With power off, the operator winds a tray to and fro by turning the end of its motor shaft between two fingers. We need the piece that the fingers hold.

The shaft is 3 mm in diameter and stands 8 mm out of a fixed boss 18 mm across. It has a flat 1.1 mm from its axis on the outer 5.5 mm. Leave at least 2 mm between the piece and the boss. The axis is 45 mm above the bench, and nothing else is near. Turning takes up to 0.01 N m. While the motor runs, the piece spins at 600 rpm beside the operator's hand, so it must be light and have no sharp edge or projecting screw. It must come off for service. Make 20 a year.

A disc 21 mm across needs only 0.01 / 0.0105 = 1 N at its rim, which is easy for two fingers. At 8 mm long it gives them enough to hold. Acetal bar turns cleanly, is light, and feels smooth when it spins. The outer rim has a 0.8 mm radius.

The 3 mm bore is blind and 6 mm deep. It takes the 5.5 mm of flatted shaft with 0.5 to spare, keeps the knob at least 2 mm off the boss, and leaves the front face closed.

An M3 thread enters from the side, 3.5 mm from the back face, and meets the flat. An 8 mm set screw resting there ends 9.1 mm from the axis, 1.4 mm below the rim, so nothing projects. The thread is drilled in a jig after turning.

The model, in CadQuery:

```python
"""Knob."""

import cadquery as cq

PITCH = {2: 0.4, 2.5: 0.45, 3: 0.5, 4: 0.7, 5: 0.8}
LEAD_IN = 0.3

Y_SHAFT_D = 3
KNOB_D = 21
KNOB_L = 8
KNOB_BORE = Y_SHAFT_D
KNOB_BORE_L = 6
KNOB_EDGE = 0.8
KNOB_SET = 3
KNOB_SET_Z = 3.5
KNOB_SET_CORE = KNOB_SET - PITCH[KNOB_SET]
KNOB_SET_RUNOUT = 3 * PITCH[KNOB_SET]

bore = (
    cq.Workplane(cq.Plane(origin=(0, 0, 0), xDir=(-1, 0, 0), normal=(0, 0, -1)))
    .circle(KNOB_BORE / 2)
    .extrude(-KNOB_BORE_L)
)

set_plane = cq.Plane(origin=(0, 0, KNOB_SET_Z), xDir=(0, 0, 1), normal=(1, 0, 0))
set_thread = cq.Workplane(set_plane).circle(KNOB_SET / 2).extrude(KNOB_D / 2)
set_core = (
    cq.Workplane(set_plane)
    .workplane(offset=-KNOB_SET_RUNOUT)
    .circle(KNOB_SET_CORE / 2)
    .extrude(KNOB_D / 2 + KNOB_SET_RUNOUT)
)

knob = (
    cq.Workplane("XY")
    .circle(KNOB_D / 2)
    .extrude(KNOB_L)
    .faces(">Z")
    .edges()
    .fillet(KNOB_EDGE)
    .faces("<Z")
    .edges()
    .chamfer(LEAD_IN)
    .cut(bore)
    .cut(set_thread)
    .cut(set_core)
)

result = knob
```
